Twelve of these carry the guard over each rotor of a sea rescue drone. Datum: rotor axis, with z = 0 on top of the guard's sheet rim, mm.

- Outer end: joined to a tab of the rim, which reaches in from radius 151 to 146.5 and is 2.8 wide at its tip.
- Inner end: joined to the underside of a flat ring, radius 26.5 to 30.
- Between: four wire hoops at radii 44, 75, 105 and 133 lie on top.
- Below: the motor's cup, radius 29, top at z = 14.5. It must not be touched when a hand leans on the guard with 150 N.
- Above: stay under z = 34, so that the craft can lie upside down.
- Block as little air as possible.
- Salt water.
- 96,000 a year.

Wire blocks little air and welds well at its crossings, and at this number a wire bender makes each piece in seconds. Hard-drawn 316 stainless stands salt water; a powder coat follows after welding.

A straight, level spoke would run into the cup, and would resist a hand only by bending. So the spoke is rolled to a 420 mm radius. Twelve of them form a shallow dome that pushes back against the rim like an arch. The inner end lies about 26 mm above the rim, which leaves almost 11 mm over the cup and stays under the height limit.

The wire is 2 mm thick. Its outer 4 mm, from radius 151 to 147, is straight and lies flat on the tab for a sound weld. A bend of 3 mm radius then turns it up by 20 degrees into the curve, which ends at radius 27 under the flat ring.

The part in build123d (millimetres):

```python
"""Guard spoke. Here z = 0 lies on the rotor axis 30.5 mm below the top of the guard's sheet rim."""

import math
from build123d import *

LEDGE_Z = 30
GUARD_T = 0.5
GUARD_DOME = 420
SPOKE_WIRE = 2
SPOKE_FOOT, SPOKE_BEND, SPOKE_END = (147, 151), 3, 27  # radii between which a spoke lies on the rim's tab
WELD_SET = 0.03


def tan(angle):
    return math.tan(math.radians(angle))


SPOKE_Z = LEDGE_Z + GUARD_T + SPOKE_WIRE / 2 - WELD_SET
SPOKE_RISE = math.degrees(math.asin(SPOKE_FOOT[0] / (GUARD_DOME + SPOKE_BEND)))
SPOKE_ARC = SPOKE_RISE - math.degrees(math.asin(SPOKE_END / GUARD_DOME))
GUARD_CENTRE = SPOKE_Z + SPOKE_BEND - SPOKE_FOOT[0] / tan(SPOKE_RISE)

with BuildPart() as spoke:
    with BuildLine(Plane.XZ) as line:
        Line((SPOKE_FOOT[1], SPOKE_Z), (SPOKE_FOOT[0], SPOKE_Z))
        CenterArc((SPOKE_FOOT[0], SPOKE_Z + SPOKE_BEND), SPOKE_BEND, -90, -SPOKE_RISE)
        CenterArc((0, GUARD_CENTRE), GUARD_DOME, 90 - SPOKE_RISE, SPOKE_ARC)
    with BuildSketch(Plane((SPOKE_FOOT[1], 0, SPOKE_Z), x_dir=(0, 1, 0), z_dir=(-1, 0, 0))):
        Circle(SPOKE_WIRE / 2)
    sweep(path=line.wire())

result = spoke.part
```
